- Carries the type, size and highest pressure of an air cylinder for its whole life.
- It sits on a polished stainless tube, 33.7 mm outside diameter. Measured from the middle of the free length, 38 mm is clear to either side before the covers' lips begin.
- The text must be readable from one side, without turning the cylinder.
- Surroundings: dust, wiping with an oily cloth, -10 to 70 °C.
- Nothing rubs on it in use, but hands grip the tube during fitting.
- 20,000 are needed a year.

Polyester film stands oil and 70 °C, and at 0.1 mm thick it bends round the tube without springing off. It is self-adhesive, so the pressure tube needs no holes or marks.

The size is 36 mm along the tube and 22 mm round it. On this diameter 22 mm covers about 75°, so all the text faces one viewer. The length leaves about 20 mm free at each end, enough for placing by hand.

The corners are rounded to 1.5 mm, because a sharp corner is where a gripping hand would start to peel the film.

It is cut flat on a steel-rule die, which is simple tooling for a plain outline, and takes its curve when pressed onto the tube.

The part in OpenSCAD (millimetres):

```openscad
// Label. Wrapped on the tube about z, with its middle on +x.

$fn = 360;

TUBE_D = 33.7;
LABEL_L = 36;
LABEL_W = 22;
LABEL_T = 0.1;
LABEL_CORNER_R = 1.5;

eps = 0.01;

// The angle in degrees that an arc of this length spans.
function arc_angle(length, radius) = length / radius * 180 / PI;

radius = (TUBE_D + LABEL_T) / 2;
chord = 2 * radius * sin(arc_angle(LABEL_W / 2, radius));
corner_chord = 2 * radius * sin(arc_angle(LABEL_W / 2 - LABEL_CORNER_R, radius));

// A plain ring about z, from z up.
module band(inner_d, outer_d, z, width) {
    translate([0, 0, z])
        difference() {
            cylinder(d = outer_d, h = width);
            translate([0, 0, -eps])
                cylinder(d = inner_d, h = width + 2 * eps);
        }
}

// The label seen along x: its corners are round once wrapped, so elliptical here.
module outline() {
    hull()
        for (x = [-1, 1], y = [-1, 1])
            translate([x * corner_chord / 2, y * (LABEL_L / 2 - LABEL_CORNER_R)])
                scale([(chord - corner_chord) / 2 / LABEL_CORNER_R, 1])
                    circle(r = LABEL_CORNER_R);
}

module label() {
    intersection() {
        band(TUBE_D, TUBE_D + 2 * LABEL_T, -LABEL_L, 2 * LABEL_L);
        rotate([90, 0, 90])
            linear_extrude(height = TUBE_D)
                outline();
    }
}

label();
```
